Our transport robot has a chassis in two halves, joined by a free hinge. On each side a steel tongue, 20 mm thick, reaches forward from the rear half. I need the piece on the front half that catches it at both ends of the swing.

Measure from the rear one of two M8 tapped holes in the chassis pad; the other is 108 mm further forward. The pad is 24 mm wide and runs from 12 mm behind the datum to 120 mm ahead.

Two rubber buffers, 56 by 20 by 6 mm, lie 17 to 73 mm ahead of the datum. Their backs are 48 and 92 mm above the pad, and they face each other. Either may take 1.7 kN. The tongue enters from the rear, and its tip swings as far as 76.3 mm ahead of the datum.

A coil spring, 14.6 mm inside, stands on your piece over the datum hole. It works at 30 mm long, with its top 44 mm above the pad. We need 2,400 a year.

The buffers need two flat seats that face each other 44 mm apart, open to the rear. That is a flat outline, so I cut it by laser from 20 mm S355 plate, as thick as the buffers are wide, and stand it on edge. Only the two 9 mm screw holes are drilled.

The lower seat is solid down to the pad. The upper one is a jaw 14 mm thick on an 18 mm post. With 1.7 kN at the buffer's middle, 34 mm from the post, the jaw sees 88 MPa (58 N m on 653 mm³). The post sees about 72 MPa. Both are far below the 345 that S355 bears at this thickness.

The feet are 14 mm thick, which puts the spring's seat at the right height. The spring stands round the head of the rear screw, 13 mm across, and is centred by it. Inside corners have 3 mm radii. The piece is zinc plated.

The model, in CadQuery:

```python
"""Stop yoke, drawn where it stands in the robot: forward is -x, up is y, and z runs through the plate's thickness.
The brief's datum, the rear tapped hole, is at x = -183, and the pad's top at y = 58."""

import cadquery as cq

CLEAR = {3: 3.4, 4: 4.5, 5: 5.5, 6: 6.6, 8: 9, 10: 11}
PAD_Z = 58
STOP_T = 20
BUFFER_X, BUFFER_Z, BUFFER_T = (-256, -200), (112, 144), 6  # each bears 1.7 kN, 1.5 MPa, when the loaded robot bridges a dip
YOKE_X, YOKE_POST_X, YOKE_FOOT, YOKE_SCREWS_X = (-302, -172), (-280, -262), 14, (-291, -183)


def yoke_plate():
    """Seen from the side: two feet, and a jaw over and under the stop lever's tongue."""
    (toe, heel), (back, throat), mouth = YOKE_X, YOKE_POST_X, BUFFER_X[1] + 2
    foot, low, high = PAD_Z + YOKE_FOOT, BUFFER_Z[0] - BUFFER_T, BUFFER_Z[1] + BUFFER_T
    return (
        cq.Workplane("XY")
        .polyline([(toe, PAD_Z), (heel, PAD_Z), (heel, foot), (mouth, foot), (mouth, low), (throat, low), (throat, high), (mouth, high),
                   (mouth, high + YOKE_FOOT), (back, high + YOKE_FOOT), (back, foot), (toe, foot)])
        .close()
        .extrude(STOP_T)
        .edges("|Z")
        .filter(lambda e: back - 1 < e.Center().x < mouth + 1)
        .fillet(3)
    )


yoke = (
    yoke_plate()
    .copyWorkplane(cq.Workplane("XZ", origin=(0, PAD_Z, STOP_T / 2)))
    .pushPoints([(x, 0) for x in YOKE_SCREWS_X])
    .hole(CLEAR[8], YOKE_FOOT)
)

result = yoke
```
